As the pumps draw up to 12 litres a minute from a spray tank, air has to follow. I need the breather in the filler cap: it lets air in, keeps rain and splashes out, and can be pulled off for cleaning. One per aircraft, 500 a year.

The cap offers a 14 mm hole through a flat wall 2.5 mm thick. Take the hole's centre on the wall's upper face as the origin. When the aircraft stands level, the wall falls 12° toward +x. The flat face reaches 47 mm toward -x and 39 mm toward +x. Beside the hole it is at least 28 mm wide to each side, and it narrows toward both ends. There is free space below the wall.

The suction it causes in the tank should stay within a few millibar. It meets pesticide, sun and daily hosing, and has to go in and out by hand.

Silicone stretches enough to snap in by hand and stands sun and spray. One pressed piece does the whole job.

A hollow stem, 14 mm outside with an 8 mm bore, fills the hole. Under the wall it swells to 15 mm, which holds it, then tapers so that it starts easily.

Above, a 3 mm cover spreads over the cap and closes the bore from the top. Air enters at the end of a long tongue and runs through a channel in the underside, 8 mm wide and 1.5 mm deep, to the stem. Water falling on the cover has no straight way in. The tongue points downhill, toward +x. Toward -x its mouth would lie uphill, about 9 mm above the stem, and rain or hose water that got in there would run on into the tank. The tongue reaches 7 mm past the flat face, where water drips off it. The round stem goes in at any angle, so after cleaning the tongue has to be pointed downhill again.

The channel's 12 mm² is the narrowest place. At 12 litres a minute, 0.2 litre a second, the air moves at 17 m/s. That is a velocity head of 1.7 mbar, and with entry, friction and exit I estimate a loss of about 4 mbar. The channel is open toward the cap, so it rinses clean once the vent is pulled off.

The model, in OpenSCAD:

```openscad
// Vent. A splash guard over the breather: its stem snaps into the cap, and air enters by the open channel under its tongue.

$fn = 96;
eps = 0.01;

WALL = 2.5; // mouldings
VENT_PLAN = [[-46, -7, 3], [-25, -8, 2], [-13, -27, 14], [15, -27, 14], [26, -14, 2], [38, -11, 4]];
VENT_H = 3;
VENT_DRAFT = 10;

VENT_D = 14;
VENT_CHANNEL = [-50, 4, -4, 4];
VENT_CHANNEL_H = 1.5;

// A whole outline from its half on -y.
function both(half) = concat(half,
    [for (i = [len(half) - 1 : -1 : 0]) [half[i][0], -half[i][1], half[i][2]]]);

function xy(p) = [p[0], p[1]];
function unit(v) = v / norm(v);

// The arc at corner p between directions a and b, moved in by inset.
function corner(p, r, a, b, inset) =
    let (
        bend = atan2(a[0] * b[1] - a[1] * b[0], a * b),
        centre = p + unit(b - a) * r / cos(bend / 2),
        start = atan2(a[1], a[0]) - 90,
        steps = max(1, ceil(abs(bend) * $fn / 360))
    )
    [for (i = [0 : steps])
        let (t = start + bend * i / steps)
        centre + (sign(bend) * r - inset) * [cos(t), sin(t)]];

// Points round counterclockwise corners (x, y, radius), moved in by inset.
function outline(corners, inset = 0) =
    let (n = len(corners))
    [for (k = [0 : n - 1])
        let (
            p = xy(corners[k]),
            a = unit(p - xy(corners[(k + n - 1) % n])),
            b = unit(xy(corners[(k + 1) % n]) - p)
        )
        each corner(p, corners[k][2], a, b, inset)];

// The outline at z = 0, narrowing toward z = h.
module drafted(corners, h, draft) {
    low = outline(corners);
    high = outline(corners, h * tan(draft));
    n = len(low);
    polyhedron(
        points = concat([for (p = low) [p[0], p[1], 0]], [for (p = high) [p[0], p[1], h]]),
        faces = concat(
            [[for (i = [0 : n - 1]) i]],
            [[for (i = [n - 1 : -1 : 0]) n + i]],
            [for (i = [0 : n - 1]) [i, n + i, n + (i + 1) % n]],
            [for (i = [0 : n - 1]) [i, n + (i + 1) % n, (i + 1) % n]]
        ),
        convexity = 6
    );
}

module block(x0, x1, y0, y1, z0, z1) {
    translate([x0, y0, z0]) cube([x1 - x0, y1 - y0, z1 - z0]);
}

module stem() {
    rotate_extrude()
        polygon([
            [4, 0],
            [VENT_D / 2, 0],
            [VENT_D / 2, -WALL],
            [VENT_D / 2 + 0.5, -WALL - 0.5],
            [VENT_D / 2 - 1, -WALL - 3],
            [4.2, -WALL - 3]
        ]);
}

module vent() {
    difference() {
        drafted(both(VENT_PLAN), VENT_H, VENT_DRAFT);
        block(VENT_CHANNEL[0], VENT_CHANNEL[1], VENT_CHANNEL[2], VENT_CHANNEL[3], -eps, VENT_CHANNEL_H);
        for (s = [[12, 0.6], [0.6, 12]])
            block(-s[0], s[0], -s[1], s[1], 2.6, VENT_H + eps);
    }
    stem();
}

rotate([0, 0, 180]) vent(); // the tongue points downhill, toward +x
```
